Closing the gear case on the right wheel arm of a robot vacuum, this lid keeps out dust and carries the outer ends of the shafts. Take the axle on the case's rim as datum, x forward, y up, z outward. The case's outline wraps a 22.4 mm radius at the axle and a 14.2 mm one at the motor, 56 mm away on a line rising 13 degrees, with walls 1.7 mm thick; screw posts for 2.2 mm screws stand 16 mm along this line and 16.6 to each side, and 36.5 along and 13.9 to each side. The axle's 7 mm journal reaches z 2.3 and loads the lid with up to 25 N, two fixed 2 mm gear pins at 24 and 42 mm reach z 1.4, and a 4 mm pivot pin passes (52, −5) through an 8.8 mm boss of the case. That boss is bored 5.5 mm wide at the rim, so the arm's outer end turns on the pin in the lid. A 14.8 mm radius gear at 24 mm turns up to z −1; its hub and the gear at 42 mm reach z −0.2. The motor's shaft ends at z −5.6 and its pressed-on pinion at z −6; the pinion must not creep off. A fixed wall stands at z 3.8, and 60,000 lids are needed a year.

Three shafts and the pivot have to line up with the case, so the lid must seat itself. A tapered lip, 1.8 mm deep, enters the case with 0.05 mm to spare and stops short of the large gear, the case's pivot boss and the screw posts.

The lid is injection moulded in 30% glass-filled nylon, 2 mm thick, with bosses only where a shaft needs length. The axle turns in a plain 7.2 mm bore. At 25 N it presses with 25 / (7 × 1.9) = 1.9 MPa, so no second ball bearing is needed. The gear pins end in blind holes, which stay shut to dust. All these bores have lead-ins, since the lid goes on over three shafts at once.

The lid's pivot boss is bored 4.2 mm, as the arm's outer bearing on its pin. It stands 3.5 mm high, 0.3 mm short of the wall, and limits the arm's side play. A post inside reaches down to 0.3 mm from the motor's shaft, so the pinion can creep only 0.7 mm. The screw heads are sunk by 0.8 mm.

The model, in FreeCAD:

```python
"""Right arm lid. Here z = 0 lies on the axle 13.6 mm inward of the case's rim, so the rim is at z = 13.6."""

import math
import FreeCAD as App
import Part
from FreeCAD import Vector

DRAFT = 0.7
PLAY = 0.2  # running clearance of moulded bores
CLEAR_S = 2.5
SPOT_S = 4.8
LEAD_IN = 0.4  # chamfer at the mouth of a fit
WHEEL_D = 70
AXLE_Z = WHEEL_D / 2
PIVOT = (-52, 30)
PIVOT_D = 4
TRAIN_TILT, ARM_R, NOSE_R = 13, 22.4, 14.2
STAGES = [(0.8, 12, 48), (0.6, 12, 48), (0.5, 12, 44)]  # module, pinion, wheel, from the axle to the motor: 58.7 to 1
GEAR_PIN = 2
CASE_IN = 13.6
CASE_OUT = 15.6
PIN_BOSS = 16
PIVOT_BOSS = 17.1
ARM_SCREWS = [(16, 16.6), (16, -16.6), (36.5, 13.9), (36.5, -13.9)]  # along and across the train


def sin(a):
    return math.sin(math.radians(a))


def cos(a):
    return math.cos(math.radians(a))


def tan(a):
    return math.tan(math.radians(a))


def spun(point, angle, about=(0, 0)):
    u, v = point[0] - about[0], point[1] - about[1]
    return about[0] + u * cos(angle) - v * sin(angle), about[1] + u * sin(angle) + v * cos(angle)


def hull(circles, z, grow=0.0):
    """Tangents and arcs round circles (x, y, r), given anticlockwise."""
    circles = [(x, y, r + grow) for x, y, r in circles]
    pairs = list(zip(circles, circles[1:] + circles[:1]))
    ways = [math.degrees(math.atan2(b[1] - a[1], b[0] - a[0]) - math.acos((a[2] - b[2]) / math.dist(a[:2], b[:2]))) for a, b in pairs]
    on = lambda c, a: Vector(c[0] + c[2] * cos(a), c[1] + c[2] * sin(a), z)
    edges = []
    for (a, b), way, after in zip(pairs, ways, ways[1:] + ways[:1]):
        edges.append(Part.makeLine(on(a, way), on(b, way)))
        edges.append(Part.makeCircle(b[2], Vector(b[0], b[1], z), Vector(0, 0, 1), way, way + (after - way) % 360))
    return Part.Wire(edges)


def rise(outline, z0, z1, taper=DRAFT, grow=0.0):
    shrink = abs(z1 - z0) * tan(taper)
    return Part.makeLoft([hull(outline, z0, grow), hull(outline, z1, grow - shrink)], True, True)


def post(x, y, d, z0, z1, taper=DRAFT):
    height = abs(z1 - z0)
    way = Vector(0, 0, 1 if z1 > z0 else -1)
    return Part.makeCone(d / 2, d / 2 - height * tan(taper), height, Vector(x, y, z0), way)


def rod(x, y, d, z0, z1):
    return Part.makeCylinder(d / 2, z1 - z0, Vector(x, y, z0))


def lead_in(x, y, d, z, way, size=LEAD_IN):
    """The chamfer of a hole whose mouth lies at z and faces up (1) or down (-1)."""
    return post(x, y, d + 2 * size + 0.2, z + 0.1 * way, z - (size + 0.1) * way, 45)


def register(plan, wall, z, keep_clear):
    """A lid's tapered lip inside the wall of its case; it stops short of these circles (x, y, d)."""
    lip = rise(plan, z + 0.01, z - 1.8, 6, -wall - 0.05)
    lip = lip.cut(rise(plan, z - 1.81, z + 0.02, 2, -wall - 1.3))
    lip = lip.cut([post(x, y, d, z - 1.9, z + 0.1, 2) for x, y, d in keep_clear])
    return [s for s in lip.Solids if s.Volume > 8]


def spans(stages):
    """How far each shaft of a straight train lies from the output."""
    return [sum(m * (a + b) / 2 for m, a, b in stages[:k]) for k in range(len(stages) + 1)]


HEADING = 180 - TRAIN_TILT
SHAFTS = [spun((s, 0), HEADING) for s in spans(STAGES)]
ARM_PIVOT = (PIVOT[0], PIVOT[1] - AXLE_Z)
PINION_Z = (3, 7.6)


def arm_plan():
    return [(0, 0, ARM_R), (*SHAFTS[3], NOSE_R)]


def pinion_keeper(x, y):
    return post(x, y, 3.2, CASE_IN + 0.5, PINION_Z[1] + 0.7, 1)


def make_left_arm_lid():
    screws = [spun(p, HEADING) for p in ARM_SCREWS]
    lid = rise(arm_plan(), CASE_IN, CASE_OUT, 3, 0.08)
    bosses = [post(*ARM_PIVOT, 8.8, CASE_IN, PIVOT_BOSS), post(0, 0, 11, CASE_IN, PIN_BOSS + 0.4, 3)]
    bosses += [post(x, y, 5.4, CASE_IN, PIN_BOSS, 3) for x, y in SHAFTS[1:3]]
    bosses += [post(x, y, 7.4, CASE_IN, CASE_OUT, 3) for x, y in screws]
    bosses.append(pinion_keeper(*SHAFTS[3]))
    lip = register(arm_plan(), 1.65, CASE_IN, [*[(x, y, 7.4) for x, y in screws], (*ARM_PIVOT, 11), (*SHAFTS[1], 31)])
    lid = lid.multiFuse(bosses + lip).removeSplitter()

    holes = [rod(0, 0, 7 + PLAY, 0, 20), rod(*ARM_PIVOT, PIVOT_D + PLAY, 0, 20)]
    holes += [rod(x, y, GEAR_PIN + 0.05, 0, 15.3) for x, y in SHAFTS[1:3]]
    for x, y in screws:
        holes += [rod(x, y, CLEAR_S, 0, 20), post(x, y, SPOT_S, CASE_OUT + 0.1, CASE_IN + 1.2, 3)]
    lid = lid.cut(holes)

    mouths = [lead_in(0, 0, 7 + PLAY, CASE_IN, -1), lead_in(*ARM_PIVOT, PIVOT_D + PLAY, PIVOT_BOSS, 1)]
    mouths += [lead_in(x, y, GEAR_PIN, CASE_IN, -1) for x, y in SHAFTS[1:3]]
    return lid.cut(mouths).removeSplitter()


part = make_left_arm_lid()

result = part.mirror(Vector(0, 0, 0), Vector(1, 0, 0))
Part.show(result)
```
